- Turns one lower roll of a strip straightener and passes the drive on to the next. Five sit in a row with the drive gear, joined by idlers, so that all lower rolls turn the same way.
- Roll end: 28 mm, key 8 x 7 mm standing 3 mm proud. The gear takes 28 mm of its length and is clamped endwise.
- Idlers: module 3, 17 teeth, pressure angle 20 degrees, 28 mm wide. Their axes lie 61.5 mm from this one.
- Neighbouring rolls, with like gears, are 82 mm away.
- Worst case, the whole feed torque passes through one gear's teeth: 260 N m at 62.6 rpm. Its own roll takes about an eighth.
- Behind a guard; lubricant is sprayed on now and then.
- 600 a year.

The idler fixes the tooth count: 2 × 61.5/3 − 17 = 24. The pitch circle is then 72 mm and the tips 78, which leaves 4 mm to the next roll's gear.

At the pitch circle 260 N m is 7.2 kN. Over a 28 mm face of module 3 that gives about 7220/(28 × 3 × 0.34) = 250 MPa at the tooth's root, if one pair of teeth carries everything. C45 stands that. The flanks are worse off: against the idler, whose pitch circle is 51 mm, their pressure is about 190 × 2.5 × √(7220/(28 × 51) × 41/24) = 1400 MPa. Soft C45 lasts at about 600, so the teeth are hardened, to 50–55 HRC. They then last at about 1100, so the whole torque may pass through one gear only in short spells. While the rolls share the load, no more than half of it does, which gives 990 MPa. Hard teeth also wear less, as they get only an occasional spray of lubricant.

The gear is a plain disc as wide as the idlers, with no hub. It is turned, broached and hobbed while soft. The bore is ground after hardening, which would otherwise leave it out of true. The keyway is 8 mm wide and 3.3 deep, and its inside corners have a 0.5 mm radius, since sharp ones can crack in the quench. About 15 mm of metal remains between keyway and tooth root. The teeth are thinned 0.1 mm for backlash.

The part in build123d (millimetres):

```python
"""Roll gear."""

from math import acos, asin, cos, degrees, pi, radians, sin, tan
from build123d import *

BACKLASH = 0.1
MOUTH = 1  # chamfer of the bore
QUENCH_R = 0.5
ROLL_END_D = 28
MODULE = 3
ROLL_TEETH = 24
GEAR_B = 28
CUT = Mode.SUBTRACT
UP = (0, 0, 1)
SIDES = (-1, 1)


def polar(r, angle):
    return r * cos(radians(angle)), r * sin(radians(angle))


def contour(*corners, mode=Mode.ADD):
    """Sketches a closed outline; a corner's third value is its radius."""
    runs = []
    for before, here, after in zip(corners[-1:] + corners[:-1], corners, corners[1:] + corners[:1]):
        p = Vector(here[:2])
        if len(here) == 2:
            runs.append([p])
            continue
        a, b = (Vector(before[:2]) - p).normalized(), (Vector(after[:2]) - p).normalized()
        half, r = acos(a.dot(b)) / 2, here[2]
        runs.append([p + a * r / tan(half), p + (a + b).normalized() * (r / sin(half) - r), p + b * r / tan(half)])
    edges = []
    for run, following in zip(runs, runs[1:] + runs[:1]):
        if len(run) == 3:
            edges.append(Edge.make_three_point_arc(*run))
        if (run[-1] - following[0]).length > 1e-6:
            edges.append(Edge.make_line(run[-1], following[0]))
    add(Face(Wire(edges)), mode=mode)


def turned(*profile, mode=Mode.ADD):
    """Revolves a profile of (diameter, z) corners about z."""
    with BuildSketch(Plane.XZ, mode=Mode.PRIVATE) as section:
        contour(*[(c[0] / 2, *c[1:]) for c in profile])
    revolve(section.sketch, Axis.Z, mode=mode)


KEYS = {28: (8, 7, 4, 3.3), 35: (10, 8, 5, 3.3), 36: (10, 8, 5, 3.3), 65: (18, 11, 7, 4.4), 70: (20, 12, 7.5, 4.9), 90: (25, 14, 9, 5.4), 120: (32, 18, 11, 7.4)}


def keyway(d, z0, z1, play=0, hardened=False):
    width, _, _, depth = KEYS[d]
    half, top, radius = (width + play) / 2, d / 2 + depth, [QUENCH_R] * hardened
    with BuildSketch(Plane.XY.offset(z0), mode=Mode.PRIVATE) as way:
        contour((0, -half), (top, -half, *radius), (top, half, *radius), (0, half))
    extrude(way.sketch, z1 - z0, mode=CUT)


def wheel_bore(d, start=0, end=GEAR_B):
    """Through a gear or sprocket, chamfered at both ends."""
    turned((0, start), (d + 2 * MOUTH, start), (d, start + MOUTH), (d, end - MOUTH), (d + 2 * MOUTH, end), (0, end), mode=CUT)


def gear_face(module, teeth, backlash, addendum=1):
    """Involute teeth of 20 degrees, one of them on +x."""
    pitch = module * teeth / 2
    base, root, tip = pitch * cos(radians(20)), pitch - 1.25 * module, pitch + addendum * module

    def half_angle(r):
        pressure = acos(min(base / r, 1))
        return degrees((pi * module / 2 - backlash) / (2 * pitch) + tan(radians(20)) - radians(20) - tan(pressure) + pressure)

    radii = [base + (tip - base) * f for f in (0, 0.1, 0.3, 0.6, 1)]
    edges, step, foot, blend = [], 360 / teeth, half_angle(base), 0.75 * (base - root)
    aside = degrees(asin(blend / (root + blend)))

    def fillet_at(a, s):
        """From the flank's foot to the root."""
        centre = Vector(polar(root + blend, a + s * (foot + aside)))
        return [centre + polar(blend, a + s * (foot - turn)) for turn in (90, 135, 180 - aside)]

    for k in range(teeth):
        a = k * step
        rising, falling = ([Vector(polar(r, a + s * half_angle(r))) for r in radii] for s in SIDES)
        before, after = (fillet_at(a, s) for s in SIDES)
        edges += [
            Edge.make_three_point_arc(*before[::-1]),
            Edge.make_line(before[0], rising[0]),
            Edge.make_spline(rising),
            Edge.make_three_point_arc(rising[-1], polar(tip, a), falling[-1]),
            Edge.make_spline(falling[::-1]),
            Edge.make_line(falling[0], after[0]),
            Edge.make_three_point_arc(*after),
            Edge.make_three_point_arc(after[-1], polar(root, a + step / 2), fillet_at(a + step, -1)[-1]),
        ]
    return Face(Wire(edges))


with BuildPart() as gear:
    extrude(gear_face(MODULE, ROLL_TEETH, BACKLASH), GEAR_B, dir=UP)
    wheel_bore(ROLL_END_D)
    keyway(ROLL_END_D, 0, GEAR_B, hardened=True)

result = gear.part
```
